Background: terminal strip comes down from a reel behind and above a crimping applicator and has to turn into a level track without kinking or catching.

Requirements, with x from the strip's centre line, y rearward from the front of the ram housing and heights from the track surface:
- The part sits on two guides whose tops are at height 8. They run to y = 160, with outer edges at x = -18 and 25.
- It shares the guides' rear M5 screws, at x = -12.5 and 19.5, y = 152.
- A drag plate that moves up and down ends at y = 144 and must stay free.
- The strip passes underneath. It is 0.3 mm brass, with wings 4.2 mm high and terminals every 22 mm.
- It may arrive at up to 60 degrees above level.
- Hands touch the part when a strip is threaded.
- Yearly need: 600.

The strip only needs a smooth surface to bend round, so one piece of sheet does it: stainless 304, 1.5 mm thick, laser-cut, bent and tumbled. Stainless needs no coating that the strip would wear through.

The flat part starts at y = 145, 1 mm behind the drag plate, and is as wide as the guides, 43 mm. Two 5.5 mm holes take the existing guide screws, so the plate adds no fasteners. They lie well away from the bend, which starts at y = 190.

There the sheet curves upward through 60 degrees with an inside radius of 20 mm. The strip runs against the outside of the curve, at 21.5 mm, and so turns gradually into the track. A straight lip of 7 mm follows the curve and leads the strip onto it. The lip's corners are rounded to 4 mm, and tumbling takes the burr off the edges that hands and terminals touch.

CAD program (OpenSCAD, mm):

```openscad
// Entry plate. x and y are as in the requirements; z counts from the press bed, 37 mm below the track surface.

$fn = 96;

CLEAR_5 = 5.5;
TRACK_X = [-18, 25];
GUIDE_TOP = 45;
GUIDE_SCREW_X = [-12.5, 19.5];
GUIDE_SCREW_Y = 152;
ENTRY_Y = [145, 190];
ENTRY_T = 1.5;
ENTRY_R = 20;
ENTRY_ANGLE = 60;
ENTRY_LIP = 7;
CORNER_R = 4;
BEND_STEPS = 32;
eps = 0.01;

width = TRACK_X[1] - TRACK_X[0];
axis = [ENTRY_Y[1], GUIDE_TOP + ENTRY_T + ENTRY_R];  // y, z of the bend's axis

// Point of the bend at radius r and angle a, then a distance along the tangent
function bend(r, a, along = 0) =
    axis + r * [sin(a), -cos(a)] + along * [cos(a), sin(a)];

// Side view: flat plate, bend and lip
module profile() {
    outer = ENTRY_R + ENTRY_T;
    polygon(concat(
        [[ENTRY_Y[0], GUIDE_TOP]],
        [for (i = [0 : BEND_STEPS]) bend(outer, ENTRY_ANGLE * i / BEND_STEPS)],
        [bend(outer, ENTRY_ANGLE, ENTRY_LIP), bend(ENTRY_R, ENTRY_ANGLE, ENTRY_LIP)],
        [for (i = [BEND_STEPS : -1 : 0]) bend(ENTRY_R, ENTRY_ANGLE * i / BEND_STEPS)],
        [[ENTRY_Y[0], GUIDE_TOP + ENTRY_T]]
    ));
}

// Waste outside the lip's two rounded corners
module lip_corners() {
    translate([(TRACK_X[0] + TRACK_X[1]) / 2, axis[0], axis[1]])
        rotate([ENTRY_ANGLE, 0, 0])
            translate([0, 0, -ENTRY_R - ENTRY_T - eps])
                linear_extrude(ENTRY_T + 2 * eps)
                    for (side = [0, 1])
                        mirror([side, 0])
                            translate([width / 2 - CORNER_R, ENTRY_LIP - CORNER_R])
                                difference() {
                                    square(CORNER_R + 1);
                                    circle(CORNER_R);
                                }
}

difference() {
    translate([TRACK_X[0], 0, 0])
        rotate([90, 0, 90])
            linear_extrude(width)
                profile();
    lip_corners();
    for (x = GUIDE_SCREW_X)
        translate([x, GUIDE_SCREW_Y, GUIDE_TOP - eps])
            cylinder(d = CLEAR_5, h = ENTRY_T + 2 * eps);
}
```
